Closes the top of a sensor portal and carries the sensor head of a driverless truck.

- Portal's top: 204 mm wide and 45 deep, made of two box legs in 3 mm sheet. Inside, each leg is open from 76 to 99 mm off centre. Between the legs there is nothing.
- Head: rests on a 5 mm carrier plate, weighs about 5.5 kg, its centre about 100 mm in front of the portal's middle. It must come off from above, with M6 screws.
- Two 5 mm leads with M8 or M12 plugs go down each leg.
- A hand may push the head with 200 N, up to 164 mm above this piece.
- The sensor must keep its aim.
- Quantity: 150 a year, indoors.

The plate covers the portal's top exactly, 204 x 45 mm, so it closes both legs and ties them together. S235 of 8 mm is laser-cut, tumbled and welded on.

Four M6 threads stand in one row along the middle, 14 and 42 mm off centre, over the gap between the legs. An M6 x 12 screw through the 5 mm carrier has 7 mm of thread in the 8 mm plate, so no nuts are needed below.

The push makes 200 N x 0.164 m = 33 N m and the overhanging head adds 5. Over half the plate's depth, 22.5 mm, that is about 0.4 kN a screw. One row is the weaker choice against tilting, but it holds that with ease.

An 18 mm hole over each leg, 87.5 mm off centre, is in the middle of the 23 mm inner width and passes an M12 plug. It doesn't pass a second one: about 15 mm of plug beside the first 5 mm lead takes 20 mm. So one of the two leads in each leg must have an M8 plug, about 10 mm across, which takes 15 mm there and goes through after the M12 plug.

The part in build123d (millimetres):

```python
"""Head plate, its underside on z = 0. The front is -y; the portal's middle is at x = 0, y = -162.5."""

from functools import cache
from build123d import *

COWL_TOP = 1485
FASCIA_T = 2
SHELF_TOP = COWL_TOP - FASCIA_T
PORTAL_Y = -185
PORTAL_DEEP = 45
PORTAL_TOP = 1905
PORTAL_FOOT_T = 8
PORTAL_Z, PORTAL_MID = SHELF_TOP + PORTAL_FOOT_T, PORTAL_Y + PORTAL_DEEP / 2
PORTAL_OUTER = [(248, PORTAL_Z), (248, 1607, 8), (156, 1650, 5), (102, PORTAL_TOP)]
HEAD_Y = -243
HEAD_PLATE_T = 8
HEAD_SCREWS = [(x, PORTAL_MID - HEAD_Y) for x in (-42, -14, 14, 42)]
HEAD_LEAD = (87.5, -170)
HEAD_HOLE = 18
CUT = Mode.SUBTRACT
SIDES = (-1, 1)


def span(x0, x1, y0, y1, mode=Mode.ADD, r=0):
    with Locations(((x0 + x1) / 2, (y0 + y1) / 2)):
        RectangleRounded(abs(x1 - x0), abs(y1 - y0), r, mode=mode) if r else Rectangle(abs(x1 - x0), abs(y1 - y0), mode=mode)


def holes(d, points):
    with Locations(*points):
        Circle(d / 2, mode=CUT)


@cache
def make_head_plate():
    with BuildPart() as plate:
        with BuildSketch():
            span(-PORTAL_OUTER[-1][0], PORTAL_OUTER[-1][0], PORTAL_Y, PORTAL_Y + PORTAL_DEEP)
            holes(6, [(x, HEAD_Y + y) for x, y in HEAD_SCREWS])
            holes(HEAD_HOLE, [(s * HEAD_LEAD[0], HEAD_LEAD[1]) for s in SIDES])
        extrude(amount=HEAD_PLATE_T)
    return plate.part


result = make_head_plate()
```
